An artificial thumb swings through 80° on this pivot, which crosses the hand from wall to wall. Measured from the thumb's mid-plane, the outer surface on the visible side is at 11.2 mm, with a 90° countersink 7 mm across at the foot of a straight recess of the same width, 0.5 mm deep. On the far side an M2.5 countersunk screw closes the hole, the underside of its head 9.9 mm from the mid-plane. Between the walls the pivot passes two plates with 4 mm holes, centred 6.75 mm either side, and the thumb's 4 mm bush, 11.8 mm long, which loads it with up to 280 N. It must come out with a screwdriver for service, must not pinch the thumb when tightened, and meets sweat. Twenty a year.

A plain through-bolt would squeeze the walls onto the thumb. I make the pivot a headed pin instead, 21.1 mm long with its flush head, so that its far end stands exactly where the closing screw's head seats. The screw tightens against the pin and not against the hand, and the thumb stays free.

The shank is 3.96 mm, a sliding fit in the 4 mm holes. With the bush's load spread between the two plates, the bending stress in the middle is about 534 N mm / 6.1 mm³ = 88 MPa, which is modest for stainless steel. I use 303 because it turns and taps cleanly and resists sweat, though less well than 304.

The head is 7 mm across with a 90° cone and a slot 1 mm wide and 0.9 mm deep. The far end is tapped M2.5 for 5.5 mm, and the hole stops short of the middle, where the bending is greatest.

CAD program (CadQuery, mm):

```python
"""Pivot screw. It bears in both walls of the hand. The screw in its far end seats on it, so the thumb stays free.
z = 0 is the head's outer face, 11.2 from the thumb's mid-plane, and the shank runs toward -z."""

import cadquery as cq

EDGE = 0.2  # lead-in on turned edges
PITCH = 0.45
PIVOT_D = 4
PIVOT_HEAD = 7
PIVOT_L = 21.1
PIVOT_SLOT = (1, 0.9)

TAP = 2.5
TAP_DEPTH = 5.5
DRILL = TAP - PITCH
DRILL_DEPTH = TAP_DEPTH + 2 * PITCH

shank_r = (PIVOT_D - 0.04) / 2

pivot = (
    cq.Workplane("XZ")
    .polyline([
        (0, -PIVOT_L),
        (shank_r, -PIVOT_L),
        (shank_r, -2.02),
        (PIVOT_HEAD / 2, -0.5),
        (PIVOT_HEAD / 2, 0),
        (0, 0),
    ])
    .close()
    .revolve(360, (0, 0, 0), (0, 1, 0))
    .faces("<Z or >Z")
    .edges()
    .chamfer(EDGE)
)

slot = cq.Workplane("XY", origin=(0, 0, -PIVOT_SLOT[1])).box(
    2 * PIVOT_HEAD, *PIVOT_SLOT, centered=(True, True, False)
)

tapped_hole = (
    cq.Workplane("XZ", origin=(0, 0, -PIVOT_L))
    .polyline([
        (0, 0),
        (TAP / 2, 0),
        (TAP / 2, TAP_DEPTH),
        (DRILL / 2, TAP_DEPTH),
        (DRILL / 2, DRILL_DEPTH),
        (0, DRILL_DEPTH + 0.3 * DRILL),
    ])
    .close()
    .revolve(360, (0, 0, 0), (0, 1, 0))
)

result = pivot.cut(slot).cut(tapped_hole)
```
